If control fails, a robot's elbow must run into something solid: this part holds the two bumpers that a lug on the upper arm meets. It sits on the reducer's flange, 145 mm in diameter and 20 mm thick, round a 114 mm boss; the flange is held by sixteen M6 screws on a 135 mm circle with 6 mm high heads, six of them between −56.25° and 56.25° from the middle of the sector the lug never enters. The struck faces of the bumpers must lie on the radial lines at ±83°, where the lug covers radii 59.5 to 79 mm from 9 mm above the flange upward; the arm passes 30 mm above it. Each bumper is 20 mm in diameter and 15 mm high with an M6 × 8 stud. Take 48 J and a force of up to 35 kN, and 300 pieces a year.

The force has to go from a bumper into the reducer's screws by the shortest way, so I make one solid steel segment that bridges both bumpers and shares six case screws. It is flame-cut from mild steel plate and milled to 27 mm, which leaves 3 mm under the arm.

The segment runs from radius 58.5 to 78.5 mm: 1.5 mm clear of the boss, and as wide as the bumpers. Their axes lie 17 mm up, so they pass 1 mm over the heads of the remaining case screws. Each end is cut square to its bumper, 15 mm back from the line at 83°.

The screws sit in 11 mm counterbores on 10 mm of steel. They don't share the force evenly, as it passes 62 mm beside the middle of the six. The screw next to the struck bumper bears 35 kN / 6 = 5.8 kN directly and 35 kN × 62 mm × 58.3 mm / 10,305 mm² = 12.3 kN from the turning, nearly in line: 17.8 kN together. An M6 of class 12.9 shears at 20.1 mm² × 730 MPa = 14.7 kN in its thread, but at 28.3 mm² × 730 MPa = 20.7 kN in its plain shank. So these six must be M6 × 45 with a plain shank through the joint, never threaded up to the head; then they hold, with only 16% to spare.

CAD program (CadQuery, mm):

```python
"""Elbow stop."""

import math
import cadquery as cq

ELBOW_RANGE = (-85, 75)
OVERRUN = 2
PITCH = 1  # of M6
CLEAR = 6.6
HEAD = 10  # ISO 4762
DRILL_POINT = 140

CASE_SCREWS = 16
CASE_PCD = 135
CASE_M = 6
SMALL_BUMPER = 20
BUMPER_H = 15
BUMPER_STUD = (6, 8)

# A steel segment under six case screws, in the sector that the arm's lug never reaches;
# the lug meets a bumper at each of its ends.
STOP_R = 68.5  # of the bumpers' axes
LUG = 15  # degrees to each side
STOP_SCREWS, STOP_SEAT = 6, 10


def polar(r, angle):
    return r * math.cos(math.radians(angle)), r * math.sin(math.radians(angle))


def drill_point(d):
    return d / 2 / math.tan(math.radians(DRILL_POINT / 2))


# Inner and outer radius, and the height of the bumpers' axes: they lie over the heads of the case screws.
inner, outer = STOP_R - SMALL_BUMPER / 2, STOP_R + SMALL_BUMPER / 2
axis_z = CASE_M + 1 + SMALL_BUMPER / 2
t = axis_z + SMALL_BUMPER / 2

# The seats of its two bumpers, each square to the lug that meets it.
reach = 180 - (ELBOW_RANGE[1] - ELBOW_RANGE[0]) / 2 - OVERRUN - LUG
inner_x, inner_y = polar(inner, reach - math.degrees(math.asin(BUMPER_H / inner)))
outer_x, outer_y = polar(outer, reach - math.degrees(math.asin(BUMPER_H / outer)))

piece = (
    cq.Workplane("XY")
    .moveTo(outer_x, -outer_y)
    .threePointArc((outer, 0), (outer_x, outer_y))
    .lineTo(inner_x, inner_y)
    .threePointArc((inner, 0), (inner_x, -inner_y))
    .close()
    .extrude(t)
)

# Case screws, with a flat seat for each head
spread = 360 / CASE_SCREWS * (STOP_SCREWS - 1)
piece = (
    piece.copyWorkplane(cq.Workplane("XY", origin=(0, 0, t)))
    .polarArray(CASE_PCD / 2, -spread / 2, spread, STOP_SCREWS)
    .cboreHole(CLEAR, HEAD + 1, t - STOP_SEAT)
)

# Bumper threads, where the core hole goes on past the thread
m, stud = BUMPER_STUD
core = m - PITCH
depth, drilled = stud + 1, stud + 2.6
bumper_thread = (
    cq.Workplane("XY", origin=(STOP_R, -BUMPER_H, axis_z))
    .polyline([
        (0, 0),
        (m / 2, 0),
        (m / 2, -depth),
        (core / 2, -depth),
        (core / 2, -drilled),
        (0, -drilled - drill_point(core)),
    ])
    .close()
    .revolve(360, (0, 0, 0), (0, 1, 0))
    .rotate((0, 0, 0), (0, 0, 1), reach)
)

result = piece.cut(bumper_thread).cut(bumper_thread.mirror("XZ"))
```
